- Job: join a folding rotor arm to the body of a spraying drone. Datum: the arm's axis at the hinge face; x outward, y toward the pivot, z up.
- Body: two level plates, 56 mm apart, centred on the axis, inboard of x = -12.
- Pivot: upright shoulder screw at x = 0, y = 33; its shoulder is 8 mm in diameter and 40 mm long, centred on the axis. The arm's knuckle with its bushes is 21.8 mm high and swings up to 112 degrees toward +y.
- Arm: a round nose, 43.9 mm in diameter, starts at x = 0. From x = 11 it carries half of a cone on the side beyond y = 5.
- Lock: a sleeve with a 7 degree internal cone, 53 mm at x = 11 and narrowing outward, must squeeze this part against the nose.
- A 9 mm lead and an 8 mm hose pass along the axis and slide as the arm folds. A 49.2 x 4 mm rubber seal closes the way inboard.
- Load: 211 N upward at x = 640, so 135 N m at the hinge.
- Pesticide mist; 800 a year.

The bending has to pass from a narrow hinge into two thin plates, so the part is one block milled from 7075-T6, without joints of its own.

The block is 54 mm wide and fills the 56 mm between the plates. At the middle of the screws, each plate takes 211 x 672 / 56 = 2,530 N, shared by four M4 screws at some 630 N each.

Two lugs, 9 mm thick, form a 22 mm fork: 0.2 mm of play over the knuckle. The pivot's play doesn't matter once the arm is locked, because a tongue reaches 30 mm out along the nose. Its outside is the missing half of the sleeve's cone. It lies only at y below -1, so the nose can swing away toward the pivot. It thins from 4.5 mm to about 2.2 mm.

The cable way is 32 mm wide, with a 3 mm radius at the hinge face where lead and hose slide. Inboard it opens to 48 mm, which squeezes the seal and closes its slits. Anodising protects the surface.

The model, in CadQuery:

```python
"""Arm root. Block between the plates, neck, pivot fork, and the tapered tongue that the sleeve draws onto the arm's nose."""

import math
import cadquery as cq

FRAME_GAP = 56
LEAD_IN = 0.6
ROOT_BACK, ROOT_FLOOR, ROOT_FRONT, ROOT_W, ROOT_BORE, CABLE_BORE = -52, -15, -12, 54, 48, 32
ROOT_SCREWS = [(x, y) for x in (-44, -20) for y in (-21, 21)]
ROOT_TAP, ROOT_DRILL = 9, 12
NECK_D = 53
NOSE_D = 44
TONGUE_L = 30
TONGUE_Y = -1
TONGUE_CHAMFER = 0.5
MOUTH_R = 3
PIVOT_Y, PIVOT_D, LUG_W, LUG_L, LUG_R, LUG_TOP, FORK_GAP, FORK_FLOOR = 33, 8, 16, 9, 5, 20, 22, 20
PIVOT_HOLE = PIVOT_D + 0.03
CONE_FROM = 11
CONE_ANGLE = math.radians(7)
CONE_SLOPE = math.tan(CONE_ANGLE)


def turned_along_x(outline):
    """A solid turned about the X axis from (x, radius) points."""
    return cq.Workplane("XY").polyline(outline).close().revolve(360, (0, 0, 0), (1, 0, 0))


def drilled(d, depth, core, thread_depth):
    """The room of a tapped hole that goes down from z = 0; d is a thread of thread_depth."""
    r = core / 2
    return (
        cq.Workplane("XZ")
        .polyline([
            (0, 0), (d / 2, 0), (d / 2, -thread_depth), (r, -thread_depth),
            (r, -depth), (0, -depth - r * math.tan(math.radians(20))),
        ])
        .close()
        .revolve(360, (0, 0, 0), (0, 1, 0))
    )


r = NECK_D / 2

block = (
    cq.Workplane("YZ", origin=(ROOT_BACK, 0, 0))
    .rect(ROOT_W, FRAME_GAP)
    .extrude(ROOT_FRONT - ROOT_BACK)
    .edges("|X")
    .fillet(2)
)

# Neck with the fork's floor
fork_top = PIVOT_Y + LUG_W / 2
fork = (
    cq.Workplane("YZ", origin=(ROOT_FRONT, fork_top / 2, 0))
    .rect(fork_top, 2 * LUG_TOP)
    .extrude(-ROOT_FRONT)
)
fork_slot = (
    cq.Workplane("YZ", origin=(ROOT_FRONT, FORK_FLOOR + LUG_W, 0))
    .rect(2 * LUG_W, FORK_GAP)
    .extrude(-ROOT_FRONT)
    .edges("|X")
    .fillet(LUG_R)
)
neck = (
    cq.Workplane("YZ", origin=(ROOT_FRONT, 0, 0))
    .circle(r)
    .extrude(-ROOT_FRONT)
    .union(fork)
    .edges("|X")
    .edges("<Y")
    .fillet(LUG_R)
    .cut(fork_slot)
)

# Lugs round the pivot
lug = (
    cq.Workplane("XY", origin=(LUG_L / 2, PIVOT_Y, FORK_GAP / 2))
    .rect(LUG_L, LUG_W)
    .extrude(LUG_TOP - FORK_GAP / 2)
    .edges("|Z and >X")
    .fillet(LUG_R)
)

# Tongue, the half of a tapered ring below TONGUE_Y
tip_r = r - CONE_SLOPE * (TONGUE_L - CONE_FROM)
tongue = turned_along_x([
    (0, NOSE_D / 2),
    (0, r),
    (CONE_FROM, r),
    (TONGUE_L - TONGUE_CHAMFER * math.cos(CONE_ANGLE), tip_r + TONGUE_CHAMFER * math.sin(CONE_ANGLE)),
    (TONGUE_L, tip_r - TONGUE_CHAMFER),
    (TONGUE_L, NOSE_D / 2),
]).intersect(
    cq.Workplane("XZ", origin=(0, TONGUE_Y, 0)).rect(2 * NECK_D, 2 * NECK_D).extrude(NECK_D)
)

# Bore, chamfered at its mouth, and the cable way
bore = turned_along_x([
    (ROOT_BACK, 0),
    (ROOT_BACK, ROOT_BORE / 2 + LEAD_IN),
    (ROOT_BACK + LEAD_IN, ROOT_BORE / 2),
    (ROOT_FLOOR, ROOT_BORE / 2),
    (ROOT_FLOOR, 0),
])
cable_way = cq.Workplane("YZ", origin=(ROOT_BACK, 0, 0)).circle(CABLE_BORE / 2).extrude(-2 * ROOT_BACK)

root = (
    block.union(neck)
    .union(lug)
    .union(lug.mirror("XY"))
    .union(tongue)
    .cut(bore)
    .cut(cable_way)
)

# The edge of the cable way in the hinge face, over which lead and hose slide as the arm folds
mouth = CABLE_BORE / 2 + 1
root = root.edges(
    cq.selectors.BoxSelector((-1, -mouth, -mouth), (1, mouth, mouth), boundingbox=True)
).fillet(MOUTH_R)

pivot = (
    cq.Workplane("XY", origin=(0, PIVOT_Y, -FRAME_GAP / 2))
    .circle(PIVOT_HOLE / 2)
    .extrude(FRAME_GAP)
)
root = root.cut(pivot)

screw = drilled(4, ROOT_DRILL, 3.3, ROOT_TAP)
for turn in (0, 180):
    for x, y in ROOT_SCREWS:
        root = root.cut(screw.translate((x, y, FRAME_GAP / 2)).rotate((0, 0, 0), (1, 0, 0), turn))

result = root
```
